A silver-looking table box carries one bold figure in the middle of its front: a seated child playing a flute.
- The front wall is flat where the figure sits. It runs from 3.3 to 33.3 mm above the table.
- Below 3.3 mm a base band stands 0.2 mm proud of the wall. The toes should hang over this band, so the figure seems to sit on it.
- Two small wings are already chased in the wall. They start about 5 mm left and right of the middle, 25 mm above the table, and should seem to grow from the child's back. Other ornament gives way to the figure.
- It may stand up to 5 mm off the wall.
- Face, fingers and folds must read at arm's length. Hands will rub it, and it must match the silver look of the wall.
- 120 a year.

Limbs 2 to 4 mm wide that stand up to 3 mm high are too steep for thin sheet, so the figure is a solid piece applied to the wall. At 120 a year I mill it from nickel silver, which solders well and takes silver plate.

It is about 31 mm high and 16 mm wide, and stands at most 3.5 mm off the wall. Under the modelling lies a 0.5 mm base, so even the lowest folds keep metal behind them and the edge can be soldered all round. All hollows in the modelling are opened to a radius of 0.5 mm, which lets a 1 mm ball cutter reach them; eyes, mouth and fingers are shallow grooves, at most 0.25 mm deep. Two corners of the outline, above the flute on either side of the chin, are drawn tighter, at 0.42 and 0.49 mm. The cutter leaves them at 0.5 mm, about 0.1 mm fuller at most, and the wall is flat there too.

The back is flat for the wall. Below 3.35 mm it is relieved by 0.2 mm, so the toes lie over the base band while the rest sits tight.

Hands rub the upper edge of the outline. Left sharp, it would stand at least 0.5 mm off the wall and scratch them, so the cutter bevels it by about 0.15 mm all round, and dressing rounds the bevel before plating. At the lowest places this leaves about 0.35 mm of upright side for the solder, and 0.15 mm where the toes lie over the base band.

The model, in FreeCAD:

```python
"""Cherub, lying on its back: x runs from the middle of the front, y is the height above the table, z stands off the wall."""

import math
import FreeCAD as App
import Part
from FreeCAD import Vector


def polar(radius, angle, centre=(0, 0)):
    return (centre[0] + radius * math.cos(math.radians(angle)), centre[1] + radius * math.sin(math.radians(angle)))


BASE_H = 3.3
SET_BACK = 0.2
FOOT = 0.15  # the flare at the foot of each stroke
SOLDER = 0.05
CHERUB = [  # seated: head and curls, body, arms, drapery, legs
    (2.7, (0.3, 29.5, 3.6)), (2.6, (0.2, 27.5, 2.4), (0.2, 26.2, 1.7)), *((2.1, (*polar(2.7, a, (0.3, 29.6)), 1.2)) for a in range(-30, 220, 35)), (2.8, (-0.8, 30.6, 1.3)), (2.8, (1.4, 30.4, 1.3)),
    (1.8, (0.4, 23, 3), (1.2, 19.5, 3.4), (1.2, 16.4, 3.6)),
    (2.6, (-2.4, 22.9, 1.9), (-1.2, 20.8, 1.6), (0.6, 19.3, 1.4)), (2.7, (0.8, 19.3, 1.4), (2.8, 20.9, 1.3), (4.3, 22.8, 1), (4.7, 24.6, 1.3)),
    (1.6, (-5.5, 13.2, 1), (-4.8, 14.3, 1.1), (-2.4, 14.3, 1.1), (-0.6, 13.2, 0.9)), (1.7, (-0.4, 13.4, 0.9), (2, 14.9, 1.1), (4.6, 14.6, 1.2)), (1, (5, 13.4, 1.2), (7.3, 13.4, 1.1), (8.2, 15.2, 1.1), (7.2, 16.6, 1), (6, 16, 0.8)),
    (2.8, (-3, 12.2, 2), (-3.5, 10.8, 2)), (2.1, (-3.5, 10.5, 1.8), (-3.4, 8.2, 1.6), (-3, 5, 1)), (1.5, (-3, 5, 1), (-3.4, 3.7, 1.2)),
    (2.8, (2.5, 12.8, 2), (1.6, 11.2, 1.9)), (2, (1.5, 11, 1.7), (1.2, 8.2, 1.5), (0.6, 5.2, 1)), (1.4, (0.6, 5.2, 1), (0.5, 3.9, 1.2)),
]
CHERUB_CHASING = [  # flute and nose; eyes, mouth, navel, knee, fingers, folds and toes
    (2.5, (-4.2, 25.6, 0.6), (5.4, 23.9, 0.6)), (3, (0.2, 27.9, 0.5), (0.2, 27, 0.7)),
    (-0.25, (-1, 27.6, 0.5)), (-0.25, (1.4, 27.7, 0.5)), (-0.15, (-0.2, 26.1, 0.3), (0.6, 26.1, 0.3)), (-0.25, (0.6, 17, 0.5)), (-0.15, (1.6, 11.2, 0.5)),
    *((-0.15, (u, 24.6, 0.25), (u + 0.2, 25.5, 0.25)) for u in (4.1, 5)), (-0.15, (-3.3, 21.8, 0.25), (-1.6, 22.4, 0.25)),
    (-0.2, (-5.4, 13.6, 0.3), (-3.4, 14.3, 0.3), (-1.2, 13.5, 0.3)), (-0.2, (1.2, 14.6, 0.3), (3.4, 14.9, 0.3), (5.6, 13.6, 0.3)), (-0.2, (6.4, 13.4, 0.3), (7.9, 14.6, 0.3), (7.3, 16.2, 0.3)),
    *((-0.15, (u, v, 0.2), (u, v + 0.8, 0.2)) for u, v in ((-3.9, 2.7), (-3.1, 2.6), (0.1, 2.9), (0.9, 2.9))),
]
CHERUB_EDGE = [(-2.3, 33.2, 3), (-3.8, 30.6, 3), (-3.2, 27.6, 2), (-2.2, 26, 0.5), (-4.7, 26.4, 0.5), (-5, 25.1, 0.5), (-3.9, 24.8, 0.5), (-4.7, 22.4, 2), (-2.3, 18.8, 2), (-2.5, 15.6, 0.6), (-5.6, 15.5, 1.5), (-6.8, 13.2, 1),
               (-5.5, 12, 0.6), (-5.5, 9.4, 4), (-4, 5.2, 1.5), (-5, 2.7, 0.7), (-2.2, 2.3, 0.8), (-1.5, 10.6, 0.6), (-0.3, 10.6, 0.6), (-0.4, 5.4, 2), (-0.9, 2.6, 0.7), (1.9, 2.7, 0.8), (1.6, 5.4, 2), (3.4, 9.8, 4), (4.4, 12.1, 1),
               (8.2, 12.2, 2), (9.6, 15.4, 2), (7.6, 18, 1.5), (4.9, 16.8, 0.6), (4.7, 20.4, 2), (6.3, 24.4, 2), (5, 26.4, 1), (3, 25.6, 0.6), (4.4, 29.8, 3), (3, 33.2, 3)]
CHERUB_BASE, CHERUB_BALL, CHERUB_PITCH = 0.5, 0.5, 0.15
CHERUB_BEVEL = 0.15  # along the upper edge of the outline, where hands rub; dressing rounds it before plating


def beads(points, gap=0.15):
    """Close points on a smooth curve through the given ones."""
    if len(points) == 1:
        return list(points)
    ends, out = [points[0], *points, points[-1]], []
    for a, b, c, d in zip(ends, ends[1:], ends[2:], ends[3:]):
        count = max(round(math.dist(b[:2], c[:2]) / gap), 1)
        for t in (k / count for k in range(count)):
            out.append(tuple(q + t * (r - p + t * (2 * p - 5 * q + 4 * r - s + t * (3 * (q - r) + s - p))) / 2 for p, q, r, s in zip(a, b, c, d)))
    return [*out, points[-1]]


def steps(start, end, pitch):
    count = round((end - start) / pitch)
    return [start + (end - start) * k / count for k in range(count + 1)]


def near(values, centre, reach):
    """The indices of the values within reach of the centre."""
    return [k for k, value in enumerate(values) if centre - reach < value <= centre + reach]


def raised(strokes, us, vs):
    """The ornament's height over each point of the grid."""
    up, down = ([[0.0] * len(vs) for _ in us] for _ in range(2))
    for height, *points in strokes:
        field, widest = up if height > 0 else down, max(p[2] for p in points)
        for u, v, w in beads(points):
            top, reach = abs(height) * (w / widest) ** 0.4, w + FOOT
            columns = near(vs, v, reach)
            for i in near(us, u, reach):
                for j in columns:
                    field[i][j] = max(field[i][j], top * max(1 - ((us[i] - u) ** 2 + (vs[j] - v) ** 2) / reach ** 2, 0) ** 0.7)
    return [[max(a - b, 0) for a, b in zip(*rows)] for rows in zip(up, down)]


def behind(face, thickness, pitch):
    """The surface that lies this thickness behind a face."""
    span = range(-int(thickness / pitch), int(thickness / pitch) + 1)
    ball = [(a, b, math.sqrt(thickness ** 2 - (a * a + b * b) * pitch ** 2)) for a in span for b in span if math.hypot(a, b) * pitch < thickness]
    reach, high = span[-1], len(face[0])
    padded = [row[:1] * reach + row + row[-1:] * reach for row in face[:1] * reach + face + face[-1:] * reach]
    return [list(map(min, *([h - c for h in padded[reach + i + a][reach + b:reach + b + high]] for a, b, c in ball))) for i in range(len(face))]


def net(field, error):
    """Triangles of grid points that follow the field within the error: the worst points are taken in until none is left."""
    wide, high, across, worst = len(field) - 1, len(field[0]) - 1, {}, []
    turn = lambda a, b, c: (b[0] - a[0]) * (c[1] - a[1]) - (b[1] - a[1]) * (c[0] - a[0])

    def lay(a, b, c):
        across.update({(a, b): c, (b, c): a, (c, a): b})

    def lift(a, b, c):
        del across[a, b], across[b, c], across[c, a]

    def queue(item):
        """Keep the list in descending order, so that the worst point is the last."""
        low, top = 0, len(worst)
        while low < top:
            middle = (low + top) // 2
            if worst[middle] > item:
                low = middle + 1
            else:
                top = middle
        worst[low:low] = [item]

    def rate(a, b, c):
        (za, zb, zc), area, best = (field[i][j] for i, j in (a, b, c)), turn(a, b, c), (error, None)
        di, dj = ((zb - za) * (c[1] - a[1]) - (zc - za) * (b[1] - a[1])) / area, ((zc - za) * (b[0] - a[0]) - (zb - za) * (c[0] - a[0])) / area
        sides = [(p, q) for p, q in ((a, b), (b, c), (c, a)) if p[0] != q[0]]
        for i in range(min(a, b, c)[0], max(a, b, c)[0] + 1):
            cuts = [p[1] + (q[1] - p[1]) * (i - p[0]) / (q[0] - p[0]) for p, q in sides if (i - p[0]) * (i - q[0]) <= 0]
            for j in range(math.ceil(min(cuts)), math.floor(max(cuts)) + 1):
                off = abs(field[i][j] - za - di * (i - a[0]) - dj * (j - a[1]))
                if off > best[0]:
                    best = (off, (i, j))
        if best[1]:
            queue((-best[0], best[1], a, b, c))

    def fan(p, a, b):
        d = across.get((b, a))
        if d:
            square = lambda q: (q[0] - p[0]) ** 2 + (q[1] - p[1]) ** 2
            if turn(p, a, b) == 0 or square(a) * turn(p, d, b) + square(b) * turn(p, a, d) > square(d) * turn(p, a, b):
                lift(b, a, d)
                return fan(p, a, d) + fan(p, d, b)
        return [(p, a, b)] if turn(p, a, b) else []

    new = [((0, 0), (wide, 0), (wide, high)), ((0, 0), (wide, high), (0, high))]
    while True:
        for corners in new:
            lay(*corners)
            rate(*corners)
        while worst and across.get(worst[-1][2:4]) != worst[-1][4]:
            worst.pop()
        if not worst:
            return [(a, b, c) for (a, b), c in across.items() if a < b and a < c]
        _, p, a, b, c = worst.pop()
        lift(a, b, c)
        new = fan(p, a, b) + fan(p, b, c) + fan(p, c, a)


def faceted(facets):
    """The solid inside flat facets, which share their corners and sides; each runs counterclockwise, seen from outside."""
    return Part.Solid(Part.Shell([Part.Face(Part.makePolygon(points + points[:1])) for points in facets]))


def embossed(us, vs, face, error):
    """The solid between a field of heights over the grid and the flat back at z = 0."""
    triangles = net(face, error)
    spot = {p: Vector(us[p[0]], vs[p[1]], face[p[0]][p[1]]) for p in set().union(*triangles)}
    facets = [[spot[p] for p in corners] for corners in triangles]
    for k, end, way in ((0, 0, 1), (0, len(us) - 1, -1), (1, 0, -1), (1, len(vs) - 1, 1)):
        rim = [spot[p] for p in sorted(spot) if p[k] == end]
        facets.append((rim + [Vector(p.x, p.y, 0) for p in (rim[-1], rim[0])])[::way])
    facets.append([Vector(u, v, 0) for u, v in ((us[0], vs[0]), (us[0], vs[-1]), (us[-1], vs[-1]), (us[-1], vs[0]))])
    return faceted(facets)


def rounded(corners):
    """A face through (x, y, radius of that corner)."""
    spots, marks = [Vector(x, y, 0) for x, y, _ in corners], []
    for k, here in enumerate(spots):
        before, after, radius = spots[k - 1] - here, spots[(k + 1) % len(spots)] - here, corners[k][2]
        half = before.getAngle(after) / 2
        leg = min(radius / math.tan(half), 0.49 * before.Length, 0.49 * after.Length)
        back, on = before.normalize(), after.normalize()
        marks.append((here + back * leg, here + (back + on).normalize() * (leg * (1 - math.sin(half)) / math.cos(half)), here + on * leg))
    edges = []
    for a, b in zip(marks, marks[1:] + marks[:1]):
        edges += [Part.Arc(*a).toShape(), Part.LineSegment(a[-1], b[0]).toShape()]
    return Part.Face(Part.Wire(edges))


def inside(sides, spot):
    """How far a point lies inside an outline; outside it, the distance is negative."""
    ends = [(a - spot, b - spot) for a, b in sides]
    within = sum((a.imag > 0) != (b.imag > 0) and a.real + (b.real - a.real) * a.imag / (a.imag - b.imag) > 0 for a, b in ends) % 2
    away = min(abs(a + (b - a) * min(max((a / (a - b)).real, 0), 1)) for a, b in ends)
    return away if within else -away


us, vs = steps(-7.5, 10.5, CHERUB_PITCH), steps(1.5, 33.9, CHERUB_PITCH)
negated = lambda field: [[-h for h in row] for row in field]
figure = [[h + CHERUB_BASE for h in row] for row in raised(CHERUB + CHERUB_CHASING, us, vs)]
face = behind(negated(behind(negated(figure), CHERUB_BALL, CHERUB_PITCH)), CHERUB_BALL, CHERUB_PITCH)  # its hollows keep the cutter's radius
outline = rounded(CHERUB_EDGE)
sides = []
for edge in outline.Edges:
    start, end = edge.ParameterRange
    count = 8 if isinstance(edge.Curve, Part.Circle) else 1
    run = [complex(p.x, p.y) for p in (edge.valueAt(t) for t in steps(start, end, (end - start) / count))]
    sides += zip(run, run[1:])
face = [[h - min(max(CHERUB_BEVEL - inside(sides, complex(u, v)), 0), CHERUB_BASE - 0.1) for v, h in zip(vs, row)] for u, row in zip(us, face)]  # the bevel runs on past the outline, which then cuts it

cherub = embossed(us, vs, face, 0.04).common(outline.translated(Vector(0, 0, -10)).extrude(Vector(0, 0, 70)))
cherub = cherub.cut(Part.makeBox(20, 3, SET_BACK, Vector(-10, BASE_H + SOLDER - 3, 0)))

result = cherub.removeSplitter()
Part.show(result)
```
